On each end of a servo motor's stator core, an insulator keeps the needle-wound coils off the iron; 40,000 a year, one shape for both ends. The core has a 24.2 bore and twelve teeth 2.8 wide, with tips 4.8 wide that end at radius 12.9, and slot floors 16.5 from the axis. End turns build up 2 mm. At the rear end a circuit board lies over the coils, with holes at radius 17.25 in line with the teeth, for square pins 0.4 × 0.4 × 4 on which the wire ends are wrapped over 0.8 mm. The board is 0.8 thick. At the front end the room is 36.2 across and 3.5 high. The winding belongs to a 200 V class drive, runs hot and is later potted.

Glass-filled PBT of flame class V0 stands the heat and fills thin walls. The part is moulded with its parting on the face that lies on the core.

Its plan repeats the slots, so a saddle 0.8 thick covers each tooth. An inner flange, 0.8 thick at each tip, and an outer ring from 16.5 to 18 keep the turns in place. Both are 3.3 high. The coil reaches 0.8 + 2 = 2.8, so the board that rests on them clears the copper by 0.5.

The outer ring has a notch 2 wide over each tooth, down to 2.1. That leaves 1.2 under the board for the 0.8 wrap. The pin is pressed 1.5 deep into a round 0.5 hole, where its corners bite, with 0.5 of plastic on either side. It ends at 4.6, which is 0.5 above the board, enough to solder. The front insulator has the same holes and leaves them empty, which saves a second mould.

CAD program (CadQuery, mm):

```python
"""End insulator. Lies on an end of the core: a saddle on each tooth, between an inner flange and an outer one with a seat for the coil's pin."""

import math
import cadquery as cq

SLOTS = 12
SLOT_PITCH = 360 / SLOTS
FIRST_SLOT = SLOT_PITCH / 2
CORE_BORE = 24.2
TOOTH_W, TIP_W, TIP_BACK, SLOT_FLOOR, SLOT_CORNER = 2.8, 4.8, 12.9, 16.5, 0.25
INSULATOR_T, INSULATOR_H, INSULATOR_OD = 0.8, 3.3, 36
COIL_PIN_R = 17.25
COIL_PIN_SUNK = 1.5
PIN_HOLE = 0.5
PIN_NOTCH_W, PIN_SEAT_H = 2, 2.1  # room for the wire's wrap under the star board


def slot_corners(tip=TIP_W / 2):
    """A slot about the +x axis, between two teeth: its corners from one side of the mouth round to the other."""
    a = math.radians(FIRST_SLOT)

    def beside(radial, lateral):
        return (
            radial * math.cos(a) + lateral * math.sin(a),
            radial * math.sin(a) - lateral * math.cos(a),
        )

    half = [beside(CORE_BORE / 2 - 1, tip), beside(TIP_BACK, tip), beside(TIP_BACK, TOOTH_W / 2), beside(SLOT_FLOOR, TOOTH_W / 2)]
    apex = SLOT_FLOOR / math.cos(a)
    return half + [(apex, 0)] + [(x, -y) for x, y in half[::-1]]


slot = (
    cq.Workplane("XY")
    .polyline(slot_corners())
    .close()
    .extrude(INSULATOR_T)
    .edges("|Z")
    .filter(lambda e: abs(e.Center().y) > 1.5)
    .fillet(SLOT_CORNER)
    .val()
)

base = (
    cq.Workplane("XY")
    .circle(INSULATOR_OD / 2)
    .circle(CORE_BORE / 2)
    .extrude(INSULATOR_T)
    .polarArray(0, FIRST_SLOT, 360, SLOTS)
    .cutEach(lambda loc: slot.moved(loc))
)

flange_outline = (
    cq.Sketch()
    .circle(INSULATOR_OD / 2)
    .regularPolygon(SLOT_FLOOR / math.cos(math.radians(FIRST_SLOT)), SLOTS, angle=FIRST_SLOT, mode="s")
    .parray(TIP_BACK - 1, 0, 360, SLOTS)
    .rect(2, TIP_W)
    .reset()
    .circle(CORE_BORE / 2, mode="s")
)
flanges = (
    cq.Workplane("XY", origin=(0, 0, INSULATOR_T))
    .placeSketch(flange_outline)
    .extrude(INSULATOR_H - INSULATOR_T)
)

pins = cq.Workplane("XY", origin=(0, 0, PIN_SEAT_H)).polarArray(COIL_PIN_R, 0, 360, SLOTS)
pin_notches = pins.rect(3, PIN_NOTCH_W).extrude(INSULATOR_H)
pin_holes = pins.circle(PIN_HOLE / 2).extrude(-COIL_PIN_SUNK)

result = base.union(flanges).cut(pin_notches).cut(pin_holes)
```
